This part takes the drive to a toy robot's right leg and swings that leg. Distances run along the leg shaft from the toy's centre plane. The shaft is steel hexagon, 3 mm across flats, and ends at 15 mm. A nylon wall, from 12.2 to 14.0 mm at the shaft and thickening upward by 0.6° a side, has an 8.15 mm bearing hole; the part goes in through it from outside. The shaft's other end carries the left leg's crank, half a turn from this one and outside a like wall. Above the shaft an acetal face gear with 30 teeth, module 0.6, turns about the vertical centre line. Its teeth lie 8.9 to 10.3 mm from that line, with their floor 3.96 mm above the shaft's axis. The shaft must turn three times as fast. The leg has an upright slot, 4.7 mm wide, from 16.5 to 19.2 mm, and needs a throw of 3.5 mm. The face gear slips at 155 mN m at most. A child may pull the foot backward with 67 N; the ankle lies 43 mm below the hip, and the shaft 20 mm below it. Everything is greased. We need 100,000 a year.

Three to one against 30 teeth means 10 teeth. With their tips cut to 0.85 module they measure 7.4 mm across and pass the 8.15 mm hole, so gear, journal and crank can be one moulding. I use PA6, because the face gear is acetal and unlike plastics wear better together. The journal then runs nylon on nylon and relies on the grease.

The teeth run from 8 to 11 mm and cover the face gear's band. An 8 mm journal follows, then a 12 mm disc that stands 0.2 mm off the wall, and 0.16 mm at its top edge, where the wall is thicker. The crank pin is 4.5 mm across and ends 0.2 mm short of the slot's floor. It is cored 1.6 mm, so that it doesn't sink.

The hexagon bore is 2.92 mm, a press on the shaft, and blind at 15 mm: its floor sets the end play. At slip the part carries 155/3 = 52 mN m, or 15 N at the pin when that stands above or below the shaft. At the ends of the swing the leg pushes straight at the shaft and nothing slips: the pull on the foot then puts 67 × 43/20 = 144 N on the pin. Halfway along the 2.5 mm that the pin reaches into the slot, 1.55 mm from the disc, that bends the pin's root with about 25 MPa; moist PA6 yields at about 45 MPa.

The model, in CadQuery:

```python
"""Leg pinion. The right leg's crank; its teeth pass through its own bearing to the face gear."""

import math
import cadquery as cq

DRAFT = 1
LEAD_IN = 0.3
RUN = 0.2
HEX_TIGHT = 0.08
LEG_X = 21
LINK_T = 3.6
THROW = 3.5
LEG_PIN_D = 4.5
PRESSURE = math.radians(20)
SHIFT = 0.35
BACKLASH = 0.1
FACE_TIP = 0.85
LEG_STAGE = (10, 30)
LEG_MODULE = 0.6
LEG_SHAFT = (3, 30)
LEG_JOURNAL_D, LEG_CRANK_D, LEG_CRANK_X, LEG_PINION_X = 8, 12, (14.2, 16.2), (8, 11)


def pointed(at, d, start, end):
    """A peg with a lead-in on its end."""
    peg = cq.Workplane("XY", origin=(*at, start)).circle(d / 2).extrude(end - start)
    return peg.faces(">Z" if end > start else "<Z").chamfer(LEAD_IN)


def involute(angle):
    return math.tan(angle) - angle


def half_tooth(teeth, module, shift, radius):
    """Half the angle that an involute tooth takes at a radius, less its share of the backlash."""
    pitch_r = module * teeth / 2
    thick = module * (math.pi / 2 + 2 * shift * math.tan(PRESSURE) - BACKLASH)
    return thick / (2 * pitch_r) + involute(PRESSURE) - involute(math.acos(min(pitch_r * math.cos(PRESSURE) / radius, 1)))


def spur(teeth, module, shift, start, end, addendum=1):
    """A spur gear with a tooth on +x. Pinions are shifted outward and wheels inward."""
    pitch_r = module * teeth / 2
    root, tip = pitch_r - module * (1.25 - shift), pitch_r + module * (addendum + shift)
    foot = max(root, pitch_r * math.cos(PRESSURE))
    radii = ([root] if foot > root else []) + [foot, (foot + tip) / 2, tip]

    def flank(k, way):
        angles = [2 * math.pi * k / teeth + way * half_tooth(teeth, module, shift, r) for r in radii]
        return [(r * math.cos(a), r * math.sin(a)) for r, a in zip(radii, angles)]

    gear = cq.Workplane("XY", origin=(0, 0, start))
    for k in range(teeth):
        rising, falling = flank(k, -1), flank(k, 1)
        gear = gear.lineTo(*rising[0]) if k else gear.moveTo(*rising[0])
        if len(radii) == 4:
            gear = gear.lineTo(*rising[1])
        gear = gear.threePointArc(*rising[-2:]).lineTo(*falling[-1]).threePointArc(falling[-2], falling[-3])
        if len(radii) == 4:
            gear = gear.lineTo(*falling[0])
    return gear.close().extrude(end - start)


def hexagon_bore(flats, start, end):
    """For a crankshaft, with a lead-in."""
    corners = 2 / math.sqrt(3)
    plane = cq.Workplane("XY", origin=(0, 0, start))
    bore = plane.polygon(6, flats * corners).extrude(end - start)
    lead_in = (
        cq.Workplane("XY", origin=(0, 0, start))
        .polygon(6, (flats + 2 * LEAD_IN) * corners)
        .workplane(offset=2 * LEAD_IN)
        .polygon(6, (flats - 2 * LEAD_IN) * corners)
        .loft(ruled=True)
    )
    return bore, lead_in


def crank(body, pin, shaft, nose):
    """A body with a pin on +x. The shaft's hexagon clocks it, and the floor of its blind bore sets the end play."""
    part = pointed((THROW, 0), *pin)
    for piece in reversed(body):
        part = part.union(piece)
    bore, lead_in = hexagon_bore(shaft[0] - HEX_TIGHT, nose, shaft[1] / 2)
    return part.cut(bore).cut(lead_in)


nose = spur(LEG_STAGE[0], LEG_MODULE, SHIFT, *LEG_PINION_X, FACE_TIP)

journal = pointed((0, 0), LEG_JOURNAL_D, LEG_CRANK_X[0], LEG_PINION_X[1])
disc = cq.Workplane("XY", origin=(0, 0, LEG_CRANK_X[0])).circle(LEG_CRANK_D / 2).extrude(LEG_CRANK_X[1] - LEG_CRANK_X[0])
face, end = LEG_CRANK_X[1], LEG_X - LINK_T / 2 - RUN
pin_hole = cq.Solid.makeCone(
    1.6 / 2,
    1.6 / 2 - (end - face) * math.tan(math.radians(DRAFT)),
    end - face,
    cq.Vector(THROW, 0, end),
    cq.Vector(0, 0, -1),
)

result = crank([nose, journal, disc], (LEG_PIN_D, face, end), LEG_SHAFT, LEG_PINION_X[0]).cut(cq.Workplane(obj=pin_hole))
```
